On this window cleaning robot a cloth plate floats under the chassis, and air must not leak between them. Design the seal.

Heights are from the glass, plan sizes about the robot's centre:

- Chassis underside at 16.0. A rib hangs from it, 1.2 mm thick and 2.2 mm high, on a centre line of 175.6 x 156.6 mm with R17.3 corners.
- Plate's upper face at 11.0. Its rib stands 2.9 mm, 1.2 mm thick with the last 0.7 mm tapered to 0.5, on a line of 194.4 x 175.4 mm, R26.7.
- The plate moves 1 mm up to a stop and 1.5 mm down.
- Inside the chassis rib a wall stands 86 mm from the centre at left and right.

Suction of up to 5 kPa acts from below. The plate is fitted last and blind, perhaps 0.7 mm off centre. Dirty water reaches the seal. 50,000 a year.

The seal must follow 2.5 mm of travel without pushing the plate about, and find a rib nobody can see. I choose soft EPDM, which stands water and weather, pressed in a mould as one closed ring.

Two rims are joined by a 0.9 mm web. The web sags about 1 mm over the 6.2 mm between the rims, so it is some 6.7 mm long. With the plate 1.5 mm down the straight distance is 6.4 mm, so it unfolds and doesn't stretch. It sags downward, the way the suction pulls it.

The inner rim's slot is 1.24 mm wide, a slip fit on the chassis rib with room for glue. The outer slot is 0.7 mm on a 1.2 mm rib, so it grips. Its mouth flares to 2 mm, which catches the rib's 0.5 mm tip from 0.75 mm either side.

The outer rim is 4 mm high. When the plate is pushed up to its stop, the gap is also 4 mm, so the chassis presses the rim home.

CAD program (CadQuery, mm):

```python
"""Plate seal. A diaphragm of 40 Shore A. Its inner rim is glued over the chassis's rib, its outer rim grips the plate's, and the fold between lets the plate float.
The outer rim is as high as the gap that is left when the plate is pushed up to its stop, so the chassis presses it home"""

import math

import cadquery as cq

WALL = 2
PAD_T = 8
TAPE_T = 1
PLATE_Z = PAD_T + TAPE_T
PLATE_LIFT = 1
SEAL_LINE, SEAL_R, SEAL_RIB_AT, SEAL_RIB, SEAL_WEB = (185, 166), 22, 4.7, (1.2, 2.2), 0.9
SEAL_LEAD, SEAL_MOUTH = 0.7, (2, 1.1)  # the taper on the plate's rib; width and depth of the flare that finds it
FLOOR_Z = 16
TRAY_TOP = PLATE_Z + WALL
PLATE_RIM = FLOOR_Z - PLATE_LIFT

(thick, high), mid, wall = SEAL_RIB, (FLOOR_Z + TRAY_TOP) / 2 + 0.2, 1
half, line = thick / 2 + wall, SEAL_LINE[0] / 2
(mouth, flare), inner, outer, loose, tight = SEAL_MOUTH, line - SEAL_RIB_AT, line + SEAL_RIB_AT, thick + 0.04, thick - 0.5

# the fold: an arc that sags between the rims, with round ends sunk 0.2 into them
sink, sag, web = 0.2, 1.2, SEAL_WEB / 2
reach = SEAL_RIB_AT - half + sink
bend = (reach**2 + sag**2) / (2 * sag)
under = mid - sag + bend - math.sqrt((bend + web) ** 2 - (reach - sink) ** 2)
at_rim, at_fold = math.asin(sink / web), math.asin(reach / bend)


def fold_end(side, angle):
    """A point on the fold's round end, at an angle from the vertical; side is -1 at the inner rim, 1 at the outer."""
    return line + side * (reach - web * math.sin(angle)), mid + web * math.cos(angle)


straight_x, straight_y = SEAL_LINE[0] / 2 - SEAL_R, SEAL_LINE[1] / 2 - SEAL_R
path = (
    cq.Workplane("XY")
    .moveTo(line, -straight_y)
    .lineTo(line, straight_y)
    .tangentArcPoint((-SEAL_R, SEAL_R))
    .lineTo(-straight_x, SEAL_LINE[1] / 2)
    .tangentArcPoint((-SEAL_R, -SEAL_R))
    .lineTo(-line, -straight_y)
    .tangentArcPoint((SEAL_R, -SEAL_R))
    .lineTo(straight_x, -SEAL_LINE[1] / 2)
    .tangentArcPoint((SEAL_R, SEAL_R))
    .close()
)

result = (
    cq.Workplane("XZ", origin=(0, -straight_y, 0))
    .moveTo(inner - half, FLOOR_Z - high - 1.1)
    .lineTo(inner + half, FLOOR_Z - high - 1.1)
    # underside of the fold
    .lineTo(inner + half, under)
    .threePointArc((line, mid - sag - web), (outer - half, under))
    # outer rim, with the flared groove for the plate's rib
    .lineTo(outer - half, TRAY_TOP)
    .lineTo(outer - mouth / 2, TRAY_TOP)
    .lineTo(outer - tight / 2, TRAY_TOP + flare)
    .lineTo(outer - tight / 2, TRAY_TOP + high + SEAL_LEAD)
    .lineTo(outer + tight / 2, TRAY_TOP + high + SEAL_LEAD)
    .lineTo(outer + tight / 2, TRAY_TOP + flare)
    .lineTo(outer + mouth / 2, TRAY_TOP)
    .lineTo(outer + half, TRAY_TOP)
    .lineTo(outer + half, PLATE_RIM)
    .lineTo(outer - half, PLATE_RIM)
    # top of the fold
    .lineTo(*fold_end(1, at_rim))
    .threePointArc(fold_end(1, (at_rim + at_fold) / 2), fold_end(1, at_fold))
    .threePointArc((line, mid - sag + web), fold_end(-1, at_fold))
    .threePointArc(fold_end(-1, (at_rim + at_fold) / 2), fold_end(-1, at_rim))
    # inner rim, with the groove for the chassis's rib
    .lineTo(inner + half, FLOOR_Z)
    .lineTo(inner + loose / 2, FLOOR_Z)
    .lineTo(inner + loose / 2, FLOOR_Z - high)
    .lineTo(inner - loose / 2, FLOOR_Z - high)
    .lineTo(inner - loose / 2, FLOOR_Z)
    .lineTo(inner - half, FLOOR_Z)
    .close()
    .sweep(path)
)
```
